A heated print bed hangs in the opening of a frame. Two cross members under the frame carry it on its levelling screws.

- Datum: the middle of the span, on the frame's underside.
- The frame has M6 threads at 268 mm to each side, for screws from below.
- The bed's M5 levelling screws come down at 225 mm to each side. Their ends reach 10 mm below the datum, and each must hold in this part.
- Silicone spacers of Ø16 stand on it round those screws.
- Load: 30 N at each levelling screw. The bed must not sink by more than 0.1 mm.
- Room: 30 mm down to the table, screw heads included, and 285 mm to each side.
- The bed runs at up to 70 °C.
- 600 a year.

This is a short-armed beam: each load acts only 43 mm from its support. A sawn 6061 flat bar of 40 × 10 mm, 560 mm long, is enough. With 30 N at each screw it sinks by about 0.06 mm there, even if its ends are taken as free to tilt.

The 10 mm thickness also gives the M5 screws a thread of twice their diameter, and they end flush with the underside, so no nuts are needed that would turn during levelling. The outer holes are 6.6 mm, for M6 with play. The bar leaves 20 mm above the table, and an M6 cap head takes 6 mm of that. The width gives the Ø16 spacers a full seat. All four holes are drilled square to one face, and the edges of both faces are broken by 0.4 mm because hands reach under the frame.

CAD program (build123d, mm):

```python
"""Bearer. Carries the bed on its levelling screws"""

from build123d import *

EDGE_BREAK = 0.4  # of cut edges that a hand meets
CLEAR = {2.5: 2.9, 3: 3.4, 4: 4.5, 5: 5.5, 6: 6.6, 8: 8.5, 10: 11}
FRAME_WIDTH = 570
BEARER = (40, 10)
BEARER_SCREWS, BED_SCREWS = 268, 225  # y


def section(*corners):
    """Half section of a round piece. A corner is (diameter, z), or (diameter, z, chamfer)."""
    points, outline = [Vector(c[0] / 2, c[1]) for c in corners], []
    for k, corner in enumerate(corners):
        neighbours = (points[k - 1], points[(k + 1) % len(points)])
        outline += [points[k] + (n - points[k]).normalized() * corner[2] for n in neighbours] if len(corner) > 2 else [points[k]]
    with BuildSketch(Plane.XZ) as sketch:
        Polygon(*outline, align=None)
    return sketch.sketch


def drill(places, d, depth, point=None):
    """Holes down from each place. With point, the diameter of the drill whose cone ends a blind hole."""
    end = [(point, -depth), (0, -depth - 0.3 * point)] if point else [(0, -depth)]
    hole(places, section((0, 0), (d, 0), *([] if point == d else [(d, -depth)]), *end))


def hole(places, half_section):
    cutter = Solid.revolve(half_section.face(), 360, Axis.Z)
    add([cutter.moved(p if isinstance(p, Location) else Location(p)) for p in places], mode=Mode.SUBTRACT)


with BuildPart() as bearer:
    Box(BEARER[0], FRAME_WIDTH - 10, BEARER[1], align=(Align.CENTER, Align.CENTER, Align.MAX))
    chamfer(bearer.edges().filter_by(Plane.XY), EDGE_BREAK)
    drill([(0, side * BEARER_SCREWS, 0) for side in (-1, 1)], CLEAR[6], BEARER[1])
    drill([(0, side * BED_SCREWS, 0) for side in (-1, 1)], 5, BEARER[1])

result = bearer.part
```
